The outer shell of an SC plug slides on an inner frame to unlock it. All x in mm from the plug's front.

Adapter: takes 8.95 x 7.35, with a key on top 1.7 wide, 0.9 high, from 5 to 9.8. Two side hooks, in a band 4.6 high, sit behind the frame's ridges and must be lifted 0.775 each within 2 of backward travel.

Frame: 4.8 x 5.5 to x 7.6, 6.6 x 5.5 to 16.4; nose 5.9 x 3; ridges 6.75 x 3 from 4.2 to 5.4, then a 5.2 neck; lugs 7.5 x 2.4 from 7.8 to 9.4, which stop forward travel.

Behind: a boot of 5.5 diameter from 23.4. A duplex clip grips behind 12.8, in a pocket 9.15 x 7.9, with ribs reaching 0.35 into each side at 20.1 to 21.4.

Hand pull 44 N. V-0. Our presses fill thin walls only with free-flowing plastics. 200,000 yearly.

Frame and adapter leave walls of roughly 0.75 to 1.1, and the shell must stretch about 0.3 a side over the lugs. PA6 V0 flows and stretches well enough. It is moulded with a core from each end, and the mould halves form the side windows.

Beside each window a cam starts level with the neck at x 5.4 and rises 1.3 toward the front over 2.2. The hooks are clear after 0.775 / 0.59 = 1.3 of travel. At 2.0, the bars in front of the windows meet the ridges and draw the plug out, at about 25 MPa for 44 N. Forward, the windows' ends stop on the lugs.

The nose is chamfered all round over 1.2 to find the port. The shell ends at 24.5, over the boot. Behind 13.2 it is 7.7 high, with shallow finger grooves and 0.45 deep waists for the clip's ribs. The waists leave a wall of only about 0.5.

The part in CadQuery (millimetres):

```python
"""SC housing."""

import math
import cadquery as cq

DRAFT, PLAY = 0.5, 0.1
SC_W = 8.95
SC_H = 7.35
SC_L = 24.5
SC_KEY_W, SC_KEY_H, SC_KEY_X = 1.7, 0.9, (5, 9.8)
SC_CHANNEL_H, SC_CAM_W, SC_CAM_L, SC_CORNERS_W = 4.6, 7.8, 2.2, 4.8
SC_LEAD_L, SC_LEAD_W, SC_LEAD_H = 1.2, 0.7, 0.4
SC_STROKE = 2
SC_GRIP_X, SC_GRIP_H, SC_WAIST_X, SC_WAIST_DEPTH = 13.2, 7.7, (20, 21.5), 0.45
SC_FINGER_X, SC_FINGER_W = [SC_GRIP_X + 1 + 1.4 * k for k in range(4)], 0.5  # grooves for the fingers
SC_NOSE_W = 5.9
SC_RIDGE_H = 3
SC_RIDGE_X = (4.2, 5.4)
SC_NECK_W = 5.2
SC_FRAME_W = 6.6
SC_FRAME_H = 5.5
SC_LUG_H = 2.4
SC_LUG_X = (7.8, 9.4)
SC_FLANGE_X = (7.6, 9.7)


def block(x0, x1, w, h, y=0, z=0):
    """A box from x0 to x1, centred on y and z."""
    return cq.Workplane(origin=((x0 + x1) / 2, y, z)).box(x1 - x0, w, h)


def mirrored(widths):
    """The corners of a plan that has the given (x, width) steps."""
    return [(x, -w / 2) for x, w in widths] + [(x, w / 2) for x, w in widths[::-1]]


def opened(size, length):
    """A core's size after a length of draft."""
    return size + 2 * length * math.tan(math.radians(DRAFT))


def sc_housing_cores():
    """The rooms in the housing, for the frame's nose and for its body."""
    step, cores = SC_RIDGE_X[1], []
    for sizes, length in (([(SC_CORNERS_W, SC_FRAME_H), (SC_NOSE_W, SC_RIDGE_H - PLAY)], -step), ([(SC_FRAME_W, SC_FRAME_H)], SC_L - step)):
        for w, h in sizes:
            w, h = w + 2 * PLAY, h + 2 * PLAY
            cores.append(
                cq.Workplane("YZ", origin=(step, 0, 0))
                .rect(w, h)
                .workplane(offset=length)
                .rect(opened(w, abs(length)), opened(h, abs(length)))
                .loft()
            )
    return cores


def sc_section(x, w, h):
    """The housing's outline at x; top and bottom fall away from the parting."""
    edge = opened(h, -w / 2)
    corners = mirrored([(-w / 2, edge), (0, h), (w / 2, edge)])
    section = cq.Sketch().polygon(corners + corners[:1]).vertices("<X or >X").fillet(0.3)
    return section.moved(cq.Location((0, 0, x)))


bar, neck, seat = SC_RIDGE_X[0] - SC_STROKE, SC_RIDGE_X[1], SC_FLANGE_X[0]
housing = (
    cq.Workplane("YZ")
    .placeSketch(sc_section(0, SC_W - 2 * SC_LEAD_W, SC_H - 2 * SC_LEAD_H), sc_section(SC_LEAD_L, SC_W, SC_H))
    .loft()  # lead-in, all round
)
for x0, x1, h in ((SC_LEAD_L, SC_GRIP_X, SC_H), (SC_GRIP_X, SC_L, SC_GRIP_H)):
    housing = housing.union(cq.Workplane("YZ").placeSketch(sc_section(x0, SC_W, h)).extrude(x1 - x0))

key = cq.Sketch().rect(SC_KEY_X[1] - SC_KEY_X[0], SC_KEY_W).vertices("<X").fillet(0.7)
housing = housing.union(
    cq.Workplane(origin=(sum(SC_KEY_X) / 2, 0, 0)).placeSketch(key).extrude(SC_H / 2 + SC_KEY_H)
)

# On each side, a channel for the adapter's hook; its floor is the cam, which starts level with the frame's neck and lifts the hook over the ridge
cam = [(0, SC_CAM_W - 0.5), (0.5, SC_CAM_W), (neck - SC_CAM_L, SC_CAM_W), (neck, SC_NECK_W), (neck, SC_CORNERS_W), (seat, SC_CORNERS_W), (seat, SC_W + 1), (0, SC_W + 1)]
for side in (-1, 1):
    channel = (
        cq.Workplane()
        .polyline([(x, side * w / 2) for x, w in cam])
        .close()
        .extrude(SC_CHANNEL_H / 2, both=True)
    )
    housing = housing.cut(channel)
    housing = housing.cut(block(*SC_WAIST_X, 2 * SC_WAIST_DEPTH, SC_H + 1, y=side * SC_W / 2))
    for x in SC_FINGER_X:
        housing = housing.cut(block(x, x + SC_FINGER_W, 0.4, SC_H + 1, y=side * SC_W / 2))

# The ends of these windows stop the slide, on the frame's ridges and on its lugs
housing = housing.cut(block(bar, seat, SC_W + 1, SC_RIDGE_H + 2 * PLAY))
housing = housing.cut(block(seat, SC_LUG_X[1], SC_W + 1, SC_LUG_H + 2 * PLAY))
for core in sc_housing_cores():
    housing = housing.cut(core)

result = housing
```
